- Joins a tension spring to the crank on the end of a switch shaft. The spring throws 10 kV blades open or shut once the crank has passed dead centre.
- Crank: steel, 15 mm thick, with a rounded end 36 mm wide at radius 55 mm, bored to suit the pin. Nothing may stand out behind the crank.
- Spring: 42 mm outside diameter, of 6 mm wire, with a hook at each end. Its centre line runs 24 mm in front of the crank's face.
- Load: 540 to 1150 N, square to the pin.
- Motion: the crank turns 190° each way, and the hook swivels on the pin under load. It must not wander along it.
- The spring is hooked on from the open end at assembly.
- Indoors, 120 a year.

The spring pulls 24 mm in front of the crank, so the pin is a short cantilever. At the crank's face it sees 1150 x 24 = 27.6 Nm. On a 16 mm diameter that is 27 600 / 402 = 69 MPa, low enough for plain mild steel, which also welds readily to the crank.

The pin is sawn from bar, turned, welded to the crank and only then zinc-plated, together with it: zinc in the joint would give off fumes and leave pores in the weld. Its inner 39 mm spans the 24 mm gap and the crank's full 15 mm, so it ends flush behind.

A groove 7 mm wide and 2 mm deep holds the 6 mm hook on the spring's line. Without it the hook could creep toward the crank, where the spring's body has only 3 mm to spare. The groove leaves a 12 mm core, but the bending there is small because it lies right under the load.

The pin runs on 18 mm past the groove's middle, and its open end has a 1 mm chamfer.

The part in build123d (millimetres):

```python
"""Toggle pin."""

from build123d import *

CRANK_X = 431
SPRING_X = 470
SPRING_PIN_D = 16
HOOK_GROOVE = (7, 2)
PIN_END = 18


def turned(*outline, mode=Mode.ADD):
    """A body of revolution about z from (radius, height) corners."""
    with BuildSketch(Plane.XZ, mode=Mode.PRIVATE) as half:
        Polygon(*outline, align=None)
    revolve(half.sketch, Axis.Z, mode=mode)


TOGGLE_PIN_L = SPRING_X - CRANK_X
length = TOGGLE_PIN_L

r, half, root = SPRING_PIN_D / 2, HOOK_GROOVE[0] / 2, SPRING_PIN_D / 2 - HOOK_GROOVE[1]
with BuildPart() as part:
    turned((0, -PIN_END), (r, -PIN_END), (r, -half), (root, -half), (root, half), (r, half), (r, length), (0, length))
    chamfer(part.edges().sort_by(Axis.Z)[0], 1)

result = part.part
```
